A gear motor stands up through the sheet-metal cover of an indexing drive. Chips and coolant splash must not get in through the gap round it.

- The gear head is 90 mm square, with 8 mm corner radii.
- The cover's edges stand 2 mm from it on all sides. The sheet is 2 mm thick, and lies 10 to 12 mm above the motor's mounting face.
- The cover has two parts. The motor slides into the front part from the rear, and the rear part then closes round it.
- Three corners of the opening follow the gear head, with 10 mm radii. At the fourth, front right, the two covers meet in a sharp square corner.
- A 2 mm seam stays open between the covers. It runs into the opening at this corner and at the gear head's left side. Sponge trims on the rear cover close it, and end against the outside of the motor's seal.
- The gear head is smooth, and its sides are free from the mounting face up to 65 mm.
- Make 200 a year.

What has to be closed is an even 2 mm gap with one odd corner. I cut a frame from closed-cell nitrile foam, which takes up hardly any coolant and stands oil and grease. A plotter's knife cuts it from sheet, so the odd corner needs no tool. It must not be cut by laser: such foam often holds PVC, which then gives off hydrogen chloride.

The frame's inside matches the gear head, and it is glued there, so it goes in with the motor. Its sides are 3 mm wide and are squeezed by a third in the 2 mm gap. It is 5 mm high, so it stands 1.5 mm above and below the sheet and still meets the edge if the cover sits a little high or low.

At the square corner the gap widens to 6.1 mm on the diagonal. A rounded frame of even width would leave 3.1 mm open there. I therefore make that outer corner square, 48 mm from the centre both ways, so that it presses into the angle between the covers.

The part in OpenSCAD (millimetres):

```openscad
// Motor seal. A frame glued round the gear head. Its square corner fills the angle in which the two covers meet.
// x and y start from the axis of the wheel that the drive indexes, and the front is at -y.
// z = 0 is the frame's underside, 8.5 mm above the motor's mounting face.

$fn = 96;

CENTRES = 120;
DRIVE_ANGLE = 45;
DRIVE_X = CENTRES * cos(DRIVE_ANGLE);
DRIVE_Y = CENTRES * sin(DRIVE_ANGLE);
MOTOR_W = 90;
MOTOR_OFFSET = 18;
MOTOR_CORNER = 8;
SPONGE_T = 3;
MOTOR_SEAL_H = 5;

side = MOTOR_W / 2 + SPONGE_T;

module gear_head(gap) {
    offset(r = MOTOR_CORNER + gap)
        square(MOTOR_W - 2 * MOTOR_CORNER, center = true);
}

module seal() {
    linear_extrude(height = MOTOR_SEAL_H)
        difference() {
            union() {
                gear_head(SPONGE_T);
                translate([0, -side]) square(side);
            }
            gear_head(0);
        }
}

translate([DRIVE_X + MOTOR_OFFSET, DRIVE_Y, 0]) seal();
```
